Fixed body of a light piezo stage, 300 a year, indoors. Datum: base centre, z up, mm; the table moves 0.06 toward -y.
- Bench: M4 cap screws, 70 square.
- Table: 61.5×59, R3, z 2–16, ends notched 26×5; below z 13.5 its 21-wide nose reaches y -37.5, stopping after 0.15.
- Hinge feet: 14.6×5.6 at (±35.5, ±20.4), seats z 9, M2s 9 apart; amid each foot a post, 4 wide, |x| 32.7–36.3, z 3–13; from it 0.75 leaves run inward, z 3–13, each with a crest at |x| 29–34.5, partly over the post, up to z 15.5.
- Actuator: Ø11, axis z 8; its 10-wide seat presses 600 N on y 29.5; M2 from behind.
- Spring sleeves: (±9.5, 25), z 8, M2×20, 141 N each.
- Probe: Ø8×7, x -21, z 8, face y -29.7, Ø1 side lead to the rear; clamp 16×4, M2s 12 apart, y -32.2.
- Rear cable block: M2s 19 apart, z 12; Ø2 dowels 9 apart, z 12.5.
- Earth lug: M2 (14, 35). Its face, the probe's nest and the hinge seats carry earth and the probe's return: bare metal.
- Cover, 1 thick: M2s (±13.5, -37), (±36.5, ±9), (±24.5, 32.2).

The counterbores for the M4 heads reach 39 mm from the centre line, so 80 mm square is about the least that holds them. I mill it from 7075-T6: light, strong in small M2 threads, and at 300 a year no casting tool pays.

The window leaves 0.5 mm round the table, but only 0.15 mm before the nose, where the frame is the stop. The 600 N goes into a rear rail that is 10.5 mm thick above the wire duct. At the front, length is scarce, and a 2.35 mm wall and a 1.5 mm tongue over the nose remain.

The left foot pockets are 5.7 mm wide and locate the hinges. The right ones are 6.2 mm, so that errors of pitch don't strain the leaves. All four seats are milled from below to one height.

A relief 1.5 mm deep leaves four corner pads, so the body rests only round its bolts, and the cover fits inside the relief. Wire duct and lead groove open downward as well. The outside is anodised; the face under the earth lug, the probe's nest and the four hinge seats are masked and stay bare, since anodising insulates.

The model, in CadQuery:

```python
"""Frame."""

import math
import cadquery as cq

AXIS_Z = 8  # actuator, probe and the middle of the leaves lie at one height
THREADS = {2: (1.6, 0.4), 3: (2.5, 0.5), 4: (3.3, 0.7)}  # thread: tap drill, pitch
M2_CLEAR = 2.2
M2_CBORE = 4.2
M2_TAP = 4
M2_DRILL = 5.2
FIT = 0.04  # play of a round piece in its seat
LEAD_IN, POCKET_R = 0.3, 1.5
SIDE, FRAME_H, CORNER, EDGE = 80, 15.5, 2, 0.2
RELIEF_W, RELIEF_H = 60, 1.5
PAD_R = 2
BOLT_PITCH, CBORE_D = 70, 8  # for ISO 4762 M4 cap screws
BOLT_D, CBORE_DEPTH = 4.5, 9.5
SLIT = 0.5  # frame and table are milled apart, for want of wire EDM
START_D, START_X, START_Y = 1.3, 31.6, 25.1
SPARE_PITCH, SPARE_Y = 11, 31.5  # two M2 holes in the rear tongue, for the user's earth lead or cable clip
SIGHT_D, SIGHT_Y = 3.5, 25.5  # hole in the right side, through which a hinge's foot shows on its seat
SIGHT_DEPTH = 1.4
ROOF_Z = 14  # ceiling over the actuator
TABLE_W = 61.5
TABLE_L = 59
TABLE_R = 3
NOTCH_W, NOTCH_DEPTH, NOTCH_R = 26, 5, 2.5
HORN_R = 0.5  # corners at the mouth of each notch
CHANNEL_R = 2.5
NOSE_W, NOSE_WALL, NOSE_R = 21, 4.5, 2  # takes the thrust, under the front tongue
STOP_GAP = 0.15  # overload stop: the nose meets the frame under a pull of 530 N, before the table meets the probe
HINGE_Y, LEAF_OUT, LEAF_SHOWN, LEAF_SLOT_W = 20.4, 34.5, 5.5, 1.5
LEAF_T, LEAF_L, LEAF_H, LEAF_ROOT = 0.75, 11.5, 10, 32.7  # straight at 0; 0.4 N/um each; 115 MPa at full stroke, 290 at the stop
LEAF_ROOM_W, LEAF_ROOM_R, LEAF_GAP = 3.2, 0.4, 0.3
FOOT_W = 5.6
FOOT_PITCH = 9
FOOT_Z1 = 9
POST_W = 4
POST_T = 3.6
POST_ROOM_L = 5
POST_ROOM_R = 1.6
FOOT_FIT, FOOT_FLOAT = 0.1, 0.6
FOOT_L = FOOT_PITCH + FOOT_W
HINGE_X = LEAF_ROOT - LEAF_L / 2
FOOT_X = (LEAF_L + FOOT_W) / 2
HINGE_Z1 = AXIS_Z + LEAF_H / 2
HINGE_ROOM_Z = HINGE_Z1 + LEAF_GAP
SEAT_W = 10
SEAT_T = 1.5
SEAT_PLAY = 0.1
SEAT_WALL_Y = 29.5
BASE_SCREW_HOLE_D = 2.1
BASE_SPOTFACE = 1
BASE_Y = SEAT_WALL_Y - SEAT_T
STACK_L = 54
BASE_T = 2
HEAD_T = 3
ACTUATOR_L = BASE_T + STACK_L + HEAD_T
TIP_T = 1
PAD_T = 1
HEAD_Y = BASE_Y - ACTUATOR_L
CHANNEL_END = HEAD_Y - TIP_T - PAD_T
NOSE_END = CHANNEL_END - NOSE_WALL
SPRING_PITCH = 19
SPRING_WALL = 3.5
PRELOAD_CBORE_DEPTH = 2.2
TONGUE_Y = TABLE_L / 2 - NOTCH_DEPTH + SLIT
SPRING_END = TONGUE_Y - SLIT - SPRING_WALL
PROBE_X = -21
PROBE_GAP = 0.2
PROBE_D = 8
OUTLET_AT = 5.8
NEST_END, BAY_Y0, BAY_Y1, BAY_Z, WELL_END, WELL_Z = -38.3, -35.2, -28.5, 7.5, -37, 6
SADDLE_L = 16
SADDLE_PITCH = 12
SADDLE_Y = -32.2
SADDLE_PLAY = 0.2
PROBE_Y = -TABLE_L / 2 - PROBE_GAP
DUCT_X0, DUCT_X1, DUCT_Y, DUCT_W, DUCT_Z, EXIT_W = -12, 17, 35, 5, 5, 6
GROOVE_W, GROOVE_Z, GROOVE_X, GROOVE_CORNER, GROOVE_R = 1.5, 2.7, -32.8, 7, 5
GROOVE_Y = OUTLET_AT - PROBE_Y
EARTH_X = 14
BLOCK_SCREW_PITCH = 19
BLOCK_SCREW_Z = 12
DOWEL_D, DOWEL_L, DOWEL_PITCH, DOWEL_Z, DOWEL_DRILL = 2, 6, 9, 12.5, 4.2
DOWEL_DEPTH = DOWEL_L / 2 + LEAD_IN
COVER_SCREWS = [(side * x, y) for x, y in ((13.5, -37), (36.5, -9), (36.5, 9), (24.5, 32.2)) for side in (1, -1)]
COVER_MOUTH_D = 2.8
HINGE_ROWS = (HINGE_Y, -HINGE_Y)
HINGES = [(side, y) for side in (1, -1) for y in HINGE_ROWS]
START_HOLES = [(START_X, 0), (0, START_Y), (-START_X, 0), (0, -START_Y)]


def pair(pitch, y, x=0):
    """Two places, a pitch apart along x."""
    return [(x + pitch / 2, y), (x - pitch / 2, y)]


def foot_holes():
    """In a hinge's two feet, from the rear forward."""
    return [(FOOT_X, y + way * FOOT_PITCH / 2) for y in HINGE_ROWS for way in (1, -1)]


def hinge_screws(holes):
    """Where these holes of both hinges lie in the stage."""
    return [(side * (HINGE_X + x), y) for side in (1, -1) for x, y in holes]


def round_corners(room, where, radius):
    """Fillets the upright edges of a room that lie at the given (|x|, |y|)."""
    return (
        room.edges("|Z")
        .filter(lambda e: math.dist((abs(e.Center().x), abs(e.Center().y)), where) < 0.01)
        .fillet(radius)
    )


def turned(points):
    """The room of a hole, from half its section."""
    return cq.Workplane("XZ").polyline(points).close().revolve(360, (0, 0, 0), (0, 1, 0))


def tapped_hole(d=2, tapped=M2_TAP, drilled=M2_DRILL, mouth=None):
    """The room of a blind tapped hole, from z = 0 down."""
    core = THREADS[d][0] / 2
    point = core / math.tan(math.radians(59))
    rim = [(mouth / 2, 0), (d / 2, (d - mouth) / 2)] if mouth else [(d / 2, 0)]
    return turned([(0, 0), *rim, (d / 2, -tapped), (core, -tapped), (core, -drilled), (0, -drilled - point)])


def drilled_hole(d, depth):
    """The room of a drilled hole with its point, from z = 0 down."""
    return turned([(0, 0), (d / 2, 0), (d / 2, -depth), (0, -depth - d / 2 / math.tan(math.radians(59)))])


def dowel_hole():
    """The room of a reamed ISO 2338 dowel hole, from z = 0 down."""
    r, depth = DOWEL_D / 2, DOWEL_DEPTH
    return turned([(0, 0), (r + LEAD_IN, 0), (r, -LEAD_IN), (r, -depth), (r - 0.1, -depth), (r - 0.1, -DOWEL_DRILL), (0, -DOWEL_DRILL - 0.55)])


def pocket(x0, x1, y0, y1, ceiling, radius=POCKET_R):
    """A room with round corners, from z = 0 up."""
    return (
        cq.Workplane(origin=((x0 + x1) / 2, (y0 + y1) / 2, 0))
        .rect(x1 - x0, y1 - y0)
        .extrude(ceiling)
        .edges("|Z")
        .fillet(radius)
    )


def table_room(ceiling, ends=(1, -1)):
    """Room for the table and the slit round it, with a notch in each of these ends."""
    width, length, notch = TABLE_W + 2 * SLIT, TABLE_L + 2 * SLIT, NOTCH_W - 2 * SLIT
    room = pocket(-width / 2, width / 2, -length / 2, length / 2, ceiling, TABLE_R + SLIT)
    for end in ends:
        y = end * length / 2
        room = room.cut(pocket(-notch / 2, notch / 2, y - NOTCH_DEPTH, y + NOTCH_DEPTH, ceiling, NOTCH_R - SLIT))
    return round_corners(room, (notch / 2, length / 2), HORN_R + SLIT)


def lower_room():
    """The table under the front tongue: the nose stands in place of the front notch."""
    front, end = TABLE_L / 2 + SLIT, NOSE_END - STOP_GAP
    width = NOSE_W + 2 * SLIT
    nose = cq.Workplane(origin=(0, end / 2, 0)).rect(width, -end).extrude(ROOF_Z)
    room = table_room(ROOF_Z, ends=(1,)).union(nose)
    room = round_corners(room, (width / 2, front), NOTCH_R - SLIT)
    return round_corners(room, (width / 2, -end), NOSE_R + SLIT)


def pads():
    """The four corner pads, run out past the frame's sides."""
    size = (SIDE - RELIEF_W) / 2 + PAD_R
    return (
        cq.Workplane()
        .rarray(RELIEF_W + size, RELIEF_W + size, 2, 2)
        .rect(size, size)
        .extrude(RELIEF_H)
        .edges("|Z")
        .fillet(PAD_R)
    )


def leaf_room(reach=LEAF_L + FOOT_W / 2):
    """Room for a hinge's post and for its leaf, which lies toward +x, as far as reach from the foot's middle."""
    back, side = FOOT_W / 2 - POST_T - LEAF_GAP, POST_W / 2 + LEAF_GAP
    leaf = cq.Workplane(origin=(reach / 2, 0, 0)).rect(reach, LEAF_ROOM_W).extrude(HINGE_ROOM_Z)
    return (
        pocket(back, back + POST_ROOM_L, -side, side, HINGE_ROOM_Z, POST_ROOM_R)
        .union(leaf)
        .edges("|Z")
        .filter(lambda e: 0 < e.Center().x < back + POST_ROOM_L and abs(abs(e.Center().y) - LEAF_ROOM_W / 2) < 0.01)
        .fillet(LEAF_ROOM_R)
    )


def leaf_slots():
    """The four slots in which the leaves' top edges stand."""
    return (
        cq.Workplane()
        .rarray(2 * LEAF_OUT - LEAF_SHOWN, 2 * HINGE_Y, 2, 2)
        .slot2D(LEAF_SHOWN + LEAF_SLOT_W - LEAF_T, LEAF_SLOT_W)
        .extrude(FRAME_H)
    )


def actuator_room():
    """In the rear tongue. Its end wall takes the seat, which the round corners guide onto the flat between them."""
    half = SEAT_W / 2 + SEAT_PLAY + CHANNEL_R
    return pocket(-half, half, TONGUE_Y - 2 * CHANNEL_R, SEAT_WALL_Y, ROOF_Z, CHANNEL_R)


def frame_pockets():
    """The small pockets in the frame's rails."""
    nest, bay = (PROBE_D + FIT) / 2, SADDLE_L / 2 + SADDLE_PLAY
    return {
        "wire duct": pocket(DUCT_X0, DUCT_X1, DUCT_Y - DUCT_W / 2, DUCT_Y + DUCT_W / 2, DUCT_Z),
        "wire exit": pocket(-EXIT_W / 2, EXIT_W / 2, TONGUE_Y, SIDE / 2 + 2 * POCKET_R, DUCT_Z),
        "probe clamp bay": pocket(PROBE_X - bay, PROBE_X + bay, BAY_Y0, BAY_Y1, BAY_Z),
        "well for the probe's lead": pocket(PROBE_X - bay, PROBE_X, WELL_END, SADDLE_Y, WELL_Z),
        "probe nest": pocket(PROBE_X - nest, PROBE_X + nest, NEST_END, BAY_Y1, AXIS_Z + PROBE_D / 2),
    }


def groove_line():
    """The way of the probe's lead from the duct to the well, round the left side of the window."""
    x, y = GROOVE_X + GROOVE_CORNER, GROOVE_Y - GROOVE_CORNER
    points = [(DUCT_X0 + GROOVE_W, GROOVE_Y), (x, GROOVE_Y), (GROOVE_X, y), (GROOVE_X, -y), (x, -GROOVE_Y)]
    return cq.Wire.makePolygon([cq.Vector(px, py, 0) for px, py in points]).fillet(GROOVE_R)


def lead_groove():
    return cq.Workplane().add(groove_line()).toPending().offset2D(GROOVE_W / 2).extrude(GROOVE_Z)


def frame_taps():
    """The frame's blind M2 holes from below, by the height of the face in which they start."""
    return {RELIEF_H: COVER_SCREWS, DUCT_Z: [(EARTH_X, DUCT_Y)], BAY_Z: pair(SADDLE_PITCH, SADDLE_Y, PROBE_X), FOOT_Z1: hinge_screws(foot_holes())}


frame = (
    cq.Workplane()
    .rect(SIDE, SIDE)
    .extrude(FRAME_H)
    .edges("|Z")
    .chamfer(CORNER)
    .faces(">Z")
    .edges()
    .chamfer(EDGE)
)

# relief between the corner pads
frame = frame.cut(cq.Workplane().rect(SIDE, SIDE).extrude(RELIEF_H).cut(pads()))

# window for the table
frame = frame.cut(table_room(FRAME_H)).cut(lower_room())

# pockets for the hinges' feet: the left pair locates the guide across the travel
for side, y in HINGES:
    x = side * (HINGE_X + FOOT_X)
    length, width = FOOT_L + FOOT_FLOAT, FOOT_W + (FOOT_FIT if side < 0 else FOOT_FLOAT)
    foot = cq.Workplane(origin=(x, y, 0)).slot2D(length, width, 90).extrude(FOOT_Z1)
    lead_in = (
        cq.Workplane(origin=(x, y, RELIEF_H))
        .slot2D(length + 2 * LEAD_IN, width + 2 * LEAD_IN, 90)
        .extrude(LEAD_IN, taper=45)
    )
    frame = frame.cut(foot).cut(lead_in)
for side, y in HINGES:
    room = leaf_room().rotate((0, 0, 0), (0, 0, 1), 90 + 90 * side)
    frame = frame.cut(room.translate((side * (HINGE_X + FOOT_X), y, 0)))
frame = frame.cut(leaf_slots())

# rooms for actuator, probe and wires
for room in [actuator_room(), *frame_pockets().values(), lead_groove()]:
    frame = frame.cut(room)

# holes from the top
frame = (
    frame.copyWorkplane(cq.Workplane("XY", origin=(0, 0, FRAME_H)))
    .rarray(BOLT_PITCH, BOLT_PITCH, 2, 2)
    .cboreHole(BOLT_D, CBORE_D, CBORE_DEPTH)
    .pushPoints(START_HOLES)
    .hole(START_D)
)
for x, y in pair(SPARE_PITCH, SPARE_Y):
    frame = frame.cut(tapped_hole(mouth=2 + 2 * EDGE).translate((x, y, FRAME_H)))

# hole in the right side
sight = drilled_hole(SIGHT_D, SIGHT_DEPTH).rotate((0, 0, 0), (0, 1, 0), 90)
frame = frame.cut(sight.translate((SIDE / 2, SIGHT_Y, AXIS_Z)))

# M2 holes from below
for z, places in frame_taps().items():
    tap = tapped_hole(mouth=COVER_MOUTH_D if places is COVER_SCREWS else None).rotate((0, 0, 0), (1, 0, 0), 180)
    for x, y in places:
        frame = frame.cut(tap.translate((x, y, z)))

# rear face: cable block, and under it the screws of actuator and springs
for hole, places in [
    (tapped_hole(), pair(BLOCK_SCREW_PITCH, BLOCK_SCREW_Z)),
    (dowel_hole(), pair(DOWEL_PITCH, DOWEL_Z)),
]:
    hole = hole.rotate((0, 0, 0), (1, 0, 0), -90)
    for x, z in places:
        frame = frame.cut(hole.translate((x, SIDE / 2, z)))
frame = (
    frame.copyWorkplane(cq.Workplane("ZX", origin=(0, SIDE / 2, AXIS_Z)))
    .pushPoints([(0, 0)])
    .cboreHole(BASE_SCREW_HOLE_D, M2_CBORE, BASE_SPOTFACE, SIDE / 2 - BASE_Y)
    .pushPoints([(0, SPRING_PITCH / 2), (0, -SPRING_PITCH / 2)])
    .cboreHole(M2_CLEAR, M2_CBORE, PRELOAD_CBORE_DEPTH, SIDE / 2 - SPRING_END)
)

result = frame
```
